A 7 mm cable harness passes through the drive of a robot's forearm and must never touch the drive's hollow shaft, which spins round it at up to 3,000 rpm. Design the guard between them.

All depths are from the outer face of the steel hub that turns with the forearm. The hub has a smooth 27 mm bore, 18 deep, in a nose 38 mm across. The spinning bore, 29 mm wide, begins at depth 19 and ends at 80. Only the hub can hold the guard, which must not touch the shaft anywhere.

The harness twists by 190° either way and needs 20 mm of bore. The guard is fitted from the hub's outer side and must stay in place for the robot's life, at up to 60 °C. We build 2,000 robots a year, with one each.

The guard is a long tube held at one end, so the hold must keep it straight. In the hub's bore its diameter is 27.08 mm, a press fit over the full 18 mm.

I choose acetal because the harness rubs on it without grease. But acetal relaxes under steady pressure, more so when warm, so the press fit can't be trusted to stop it creeping out. A collar, 35 mm across and 3 thick, rests on the nose, and a barb of 27.8 mm springs out behind the hub. Even the barb clears the spinning bore by 0.6 mm.

Beyond it the tail is 26.4 mm across, with 1.3 mm of air all round, and runs to a depth of 85, 5 mm past the end of the spinning bore. The bore is 22 mm. The wall of about 2.2 mm stiffens the 67 mm that stand free. The mouths are chamfered for the braid. It is turned from tube whose bore stays.

The part in OpenSCAD (millimetres):

```openscad
// J4 lining.

$fn = 96;

COLLAR_Z = 188;

LEAD_IN = 0.5;
TUBE_PRESS = 0.04;

TUBE_COLLAR = 3;
// a lining snaps out behind its seat: height over the bore, end play, lead-in off its radius and along it
BARB = 0.4;
BARB_PLAY = 0.3;
BARB_CONE = [0.7, 2];
J4_SEAT = 166;
J4_OUTPUT = [76, 21];
J4_BORE = 29;
J4_PULLEY_Z = 125;

HUB_NOSE = COLLAR_Z + 17;
J4_TUBE = J4_BORE - 2;
HUB_SEAT = J4_SEAT + J4_OUTPUT[1];

// A plastic tube for the harness to twist in, from under its collar. Behind its seat it has a barb; a thinner tail runs on to its length.
module lining(d, wall, grip, seat, length) {
    r = d / 2 + grip;
    collar = d / 2 + 4;
    bore = d / 2 - wall;
    barb = d / 2 + BARB;
    tip = seat + TUBE_COLLAR;
    tail = barb - BARB_CONE[0];

    rotate_extrude()
        polygon([
            // outside
            [collar - LEAD_IN, -TUBE_COLLAR],
            [collar, -TUBE_COLLAR + LEAD_IN],
            [collar, 0],
            [r, 0],
            [r, seat + BARB_PLAY],
            [barb, seat + BARB_PLAY],
            [barb, tip - BARB_CONE[1]],
            [tail, tip],
            [tail, length - 0.4],
            [tail - 0.4, length],
            // inside
            [bore + 0.7, length],
            [bore, length - 0.7],
            [bore, -TUBE_COLLAR + 2],
            [bore + 2, -TUBE_COLLAR]
        ]);
}

// it stands clear of the reducer's input shaft
lining(J4_TUBE, 2.5, TUBE_PRESS, HUB_NOSE - HUB_SEAT, HUB_NOSE - J4_PULLEY_Z + 5);
```
